A light two-wheeled toy rests its nose on a sliding foot as it drives over walls and floors. An identical foot under the tail only touches down when the toy tips.

The datum is the mounting face; up is into the toy.

- The sliding point lies 2.0 mm below the datum.
- Socket: a slot 3.6 mm across the travel and 2.1 mm along it, 3.8 mm deep, open at the top and slightly wider at its mouth.
- At the tail the mounting face lies in a round recess 6.0 mm in diameter.
- At the nose an electrical socket hangs 7.4 mm above the datum.
- Load up to 1.1 N, sliding at 0.37 m/s in any direction on paint, glass and wood, without scratching.
- It is fitted from below once the toy is closed, and should need no tool.

With two in each toy, 200,000 are needed a year.

Acetal slides easily, is gentle on paint and is springy enough for a snap fit, so foot and fastening are one moulding.

The foot is a disc 5.6 mm across, which clears the 6 mm recess. Its underside is a shallow dome of about 4 mm radius, so it rides over brush marks in any direction instead of catching an edge.

Two legs, 0.9 mm thick and 2 mm wide, go up through the slot. Their barbs reach 0.3 mm over its top edges, with 0.15 mm of play. To enter, each leg bends 0.3 mm over a length of about 4 mm: a strain of 1.5 x 0.9 x 0.3 / 15.6 = 2.6%, which acetal bears for a moment. Sloping tips lead the legs in. They end 5.35 mm above the mounting face, about 2 mm below the electrical socket.

The mould parts along the axis, through the middle of the legs, so the barbs draw without slides. Its seam then crosses the sliding point, so the halves must meet there without a step and any flash must come off before the foot is fitted, or it could scratch the paint.

CAD program (build123d, mm):

```python
"""Skid. Z = 0 is the sliding point; the mounting face, the brief's datum, lies at z = 2."""

from build123d import *

BELLY = 2.0
SKID_D = 5.6
SKID_SLOT, SKID_LEG, SKID_LEG_L, SKID_BARB = (3.6, 2.1), 0.9, 3.8, 0.3

with BuildPart() as skid:
    with BuildSketch(Plane.XZ):
        with BuildLine():
            Polyline((0, 0), (0, BELLY), (SKID_D / 2, BELLY), (SKID_D / 2, BELLY - 0.9))
            TangentArc((0, 0), (SKID_D / 2, BELLY - 0.9), tangent=(1, 0))
        make_face()
    revolve(axis=Axis.Z)
    # Two barbed legs snap into the chassis
    x, catch = SKID_SLOT[0] / 2 - 0.05, BELLY + SKID_LEG_L + 0.15
    leg = [(x - SKID_LEG, BELLY), (x, BELLY), (x, catch), (x + SKID_BARB + 0.05, catch), (x + SKID_BARB + 0.05, catch + 0.2), (x - 0.2, catch + 1.4), (x - SKID_LEG, catch + 1.4)]
    with BuildSketch(Plane.XZ):
        Polygon(*leg, align=None)
        mirror(about=Plane.YZ)
    extrude(amount=SKID_SLOT[1] / 2 - 0.05, both=True)

result = skid.part
```
